- Joins piston and eye in the hydraulic cylinder that balances a robot's arm. It only pulls.
- Datum: the piston's end face. The eye's end face lies 380 mm away.
- Both neighbours have a blind M24 × 3 thread, 37 mm deep, whose first 5 mm are opened to 27 mm.
- Between them the rod runs through a bronze guide of 40.08 mm bore, a U-cup seal and a wiper, all made for a 40 mm rod.
- Pull: 26.7 kN at 170 bar, rising and falling with every arm movement.
- One end works in oil, the other in air with fibre dust.
- Quantity: 400 a year.

The seals set the 40 mm diameter, so the weak point is the thread. An M24 has a stress area of 353 mm², and 26.7 kN gives 76 MPa. The pull repeats all day, so I use 42CrMo4 for its fatigue strength.

Each end is turned to a stud 32 mm long. The last 27 mm are threaded, and the plain 5 mm next to the shoulder stand in the neighbour's relief. The 40 mm shoulder therefore closes hard on the neighbour's face before the thread runs out, and the stud still ends 5 mm short of the thread's end.

The running surface is ground and hard chromed 20 µm. Dust on the open side would score bare steel, and a scored rod cuts the seal. Chamfers of 1.5 mm lead the rod into the seals without nicking their lips.

CAD program (CadQuery, mm):

```python
"""Piston rod."""

import cadquery as cq

ROD = 40
ROD_LENGTH = 380
ROD_STUD = 32

# a turned body along z, with a lead-in on every square outer corner
rod = (
    cq.Workplane("XY")
    .circle(ROD / 2)
    .extrude(ROD_LENGTH)
    .faces("<Z or >Z")
    .edges()
    .chamfer(1.5)
)
studs = (
    cq.Workplane("XY", origin=(0, 0, -ROD_STUD))
    .circle(24 / 2)
    .extrude(ROD_LENGTH + 2 * ROD_STUD)
    .faces("<Z or >Z")
    .edges()
    .chamfer(1.5)
)

result = rod.union(studs)
```
